This link keeps a gripper's finger parallel while another arm does the driving. It only pulls or pushes between its two pins, which are 73 mm apart.

At the datum end it turns on a fixed 4.94 mm steel pin inside the gripper's body, whose walls are 27 mm apart. At the other end it turns on a 4 mm ISO 2338 pin between two finger plates 20.6 mm apart. It needs a little side play at both ends but must not let the finger rock. Gripping puts up to 225 N of tension in it. It counts against the robot's payload, so spare metal should go. It swings through 38.5°, dry and indoors. Plan on 3,000 a year.

A straight two-pin link carries no bending in its plane, so strength is easy and the bearing lengths set the shape. The bar is 10 mm wide and 20 mm thick, which leaves 0.3 mm on each side between the finger plates. At the body end a round boss widens it to 26.4 mm, again with 0.3 mm to each wall. Those long bores are what stops the finger rocking.

A 43 x 10 mm window through the middle removes about 11 g. The two rails left are 5 x 10 mm each, so 225 N gives 225 / 100 = 2.3 MPa.

The boss and the window need cuts from two directions, so the link is milled from 6061-T6. Its holes are reamed to 5 mm and 4.06 mm, both free on their pins. Both ends turn on steel, hence the anodising.

The model, in build123d:

```python
"""Inner link."""

import math
from types import SimpleNamespace as Sizes
from build123d import *

PALM_Z = 17
PALM_T = 3.5
LINK_LENGTH = 73
LINK_Z = 10
SIDE_PLAY = 0.3
EYE = 5
INNER_WINDOW = (LINK_LENGTH / 2, 43, 10)
PIN_TIGHT, PIN_FREE = 3.98, 4.06  # reamed for ISO 2338 pins, 4 m6


def broken(points):
    """A profile (r, z) whose corners (r, z, chamfer) are broken."""
    out = []
    for before, p, after in zip([points[-1], *points], points, [*points[1:], points[0]]):
        ends = [[a + (b - a) * p[2] / math.dist(p[:2], q[:2]) for a, b in zip(p[:2], q)] for q in (before, after)] if len(p) > 2 else [p]
        out += map(tuple, ends)
    return out


def section(points, place=Location()):
    """The half section of a round piece, for revolving about the place's Z axis."""
    with BuildSketch(Plane(place * Plane.XZ.location)) as sketch:
        Polygon(*broken(points), align=None)
    return sketch.sketch


def hole(at, along, d, depth, through=True, ream=False, sink=0, bore=None):
    """A drilled hole; sink: a countersink's diameter; bore: a counterbore's (diameter, depth)."""
    return Sizes(at=Vector(at), along=Vector(along), d=d, depth=depth, through=through, ream=ream, sink=sink, bore=bore, tap=0)


def drill(holes):
    """Cuts the holes into the piece that is being built."""
    for h in holes:
        r, end = h.d / 2, h.depth
        mouth = [(h.bore[0] / 2, 0), (h.bore[0] / 2, h.bore[1]), (r, h.bore[1])] if h.bore else [(h.sink / 2, -0.2), (h.sink / 2, 0), (r, h.sink / 2 - r)] if h.sink else [(r, -0.2)]
        floor = [(r, end)]
        if h.tap and not h.through:
            r, end = r - h.tap / 2, end + 2 * h.tap
            floor += [(r, h.depth), (r, end)]
        if h.ream and not h.through:
            r, end = r - 0.1, end + 0.6
            floor += [(r, h.depth), (r, end)]
        point = 0 if h.through else r / math.tan(math.radians(59))
        revolve(section([(0, mouth[0][1]), *mouth, *floor, (0, end + point)], Plane(h.at, z_dir=h.along).location), Axis(h.at, h.along), mode=Mode.SUBTRACT)


UP = Vector(0, 0, 1)
DOWN = Vector(0, 0, -1)
PALM_IN = PALM_Z - PALM_T


def bar_outline(*spots):
    """A bar with round ends through the spots."""
    with BuildSketch() as sketch:
        for a, b in zip(spots, spots[1:]):
            SlotCenterPoint((Vector(a) + Vector(b)) / 2, b, 2 * EYE)
        offset(amount=4)
        offset(amount=-4)
    return sketch.sketch


def pin_holes(spots, top, depth, d=PIN_TIGHT):
    return [hole(Vector(p) + UP * top, DOWN, d, depth, ream=True) for p in spots]


def link_window(x, length, width):
    with BuildSketch() as sketch:
        with Locations((x, 0)):
            RectangleRounded(length, width, 3.2)
    return sketch.sketch


def inner_link_holes():
    return pin_holes([(0, 0)], PALM_IN - SIDE_PLAY, 2 * (PALM_IN - SIDE_PLAY), 5) + pin_holes([(LINK_LENGTH, 0)], LINK_Z, 2 * LINK_Z, PIN_FREE)


with BuildPart() as part:
    extrude(bar_outline((0, 0), (LINK_LENGTH, 0)), LINK_Z, both=True)
    Cylinder(EYE, 2 * (PALM_IN - SIDE_PLAY))
    extrude(Plane.XZ * link_window(*INNER_WINDOW), EYE, both=True, mode=Mode.SUBTRACT)
    drill(inner_link_holes())

result = part.part
```
